A 3000 rpm servo turns the hollow input shaft of a robot's forearm reducer through a 9 mm wide 5M toothed belt, and this is the wheel on that shaft, which must run at 2000 rpm and pass 2.8 N m at peak. The motor's wheel has 24 teeth and a rim on the side away from the reducer, with its axis 79.5 mm away; the shaft is 38 mm outside with a 29 mm bore, has a flat 0.5 mm deep at its end, and enters this part by 18 mm. A fixed cable sleeve of 26 mm runs through the middle and mustn't be touched, the housing leaves a room of 119 mm diameter, and 400 a year are wanted.

Two thirds of the motor's speed against 24 teeth means 36 teeth. Their pitch diameter is 57.3 mm, so the peak torque pulls the belt with 2.8 / 0.0286 = 98 N, which aluminium teeth bear easily. I turn the blank from 6061 bar and mill the grooves.

The hub slides over the shaft by 18 mm and stops on a shoulder, where the bore narrows to 29 mm. This sets the belt's line without measuring and leaves 1.5 mm all round the cable sleeve.

The hub is 52 mm across, so its wall is 7 mm, enough thread for an M4 set screw on the shaft's flat. At 19 mm radius the screw holds against about 150 N.

The teeth are 11 mm wide for the 9 mm belt. One rim, on the hub's side, is enough, since the motor's wheel guides the belt's other edge.

The model, in CadQuery:

```python
"""J4 large pulley."""

import math
import cadquery as cq

LEAD = 0.5

BELT_PITCH = 5
PITCH_LINE = 0.57
TEETH_W, RIM_T, RIM_RISE = 11, 1.5, 2.5
GROOVE_DEPTH, GROOVE_R, GROOVE_FLANK, TOOTH_TIP_R = 2.16, 1.56, 7, 0.48  # JB/T 7512.2, the groove of a 5M pulley: depth, root radius, lean of each flank, tip radius

# A 5M pulley; z = 0 is the end of its hub
teeth, bore, hub_d, hub_l, set_m, through = 36, 38, 52, 20, 4, 29

tip_r = teeth * BELT_PITCH / (2 * math.pi) - PITCH_LINE
rim_r = tip_r + RIM_RISE
teeth_from = hub_l + RIM_T


def polar(r, angle):
    return r * math.cos(math.radians(angle)), r * math.sin(math.radians(angle))


def toothed_ring():
    """Each groove is a round root between two leaning flanks, which blend into the tips."""
    centre = tip_r - GROOVE_DEPTH + GROOVE_R
    root = cq.Vector(centre, 0) + cq.Vector(*polar(GROOVE_R, 90 + GROOVE_FLANK))
    mouth = root + cq.Vector(*polar(GROOVE_DEPTH, GROOVE_FLANK))
    groove = (
        cq.Workplane("XY", origin=(0, 0, teeth_from - 1))
        .moveTo(root.x, root.y)
        .threePointArc((centre - GROOVE_R, 0), (root.x, -root.y))
        .lineTo(mouth.x, -mouth.y)
        .lineTo(mouth.x, mouth.y)
        .close()
        .extrude(TEETH_W + 2)
    )
    grooves = (
        cq.Workplane("XY")
        .polarArray(0, 0, 360, teeth)
        .eachpoint(lambda loc: groove.val().moved(loc))
    )
    return (
        cq.Workplane("XY", origin=(0, 0, teeth_from))
        .circle(tip_r)
        .circle(through / 2)
        .extrude(TEETH_W)
        .cut(grooves)
        .edges("|Z")
        .filter(lambda e: math.hypot(e.Center().x, e.Center().y) > tip_r - 0.01)
        .fillet(TOOTH_TIP_R)
    )


hub = (
    cq.Workplane("XZ")
    .polyline([
        (hub_d / 2 - LEAD, 0),
        (hub_d / 2, LEAD),
        (hub_d / 2, hub_l),
        (rim_r, hub_l),
        (rim_r, teeth_from),
        (through / 2, teeth_from),
        (through / 2, hub_l - 2),
        (bore / 2, hub_l - 2),
        (bore / 2, LEAD),
        (bore / 2 + LEAD, 0),
    ])
    .close()
    .revolve(360, (0, 0), (0, 1))
)

set_screw_hole = (
    cq.Workplane("YZ", origin=(bore / 2 - 1, 0, hub_l / 2))
    .circle(set_m / 2)
    .extrude((hub_d - bore) / 2 + 2)
)

result = hub.union(toothed_ring()).cut(set_screw_hole)
```
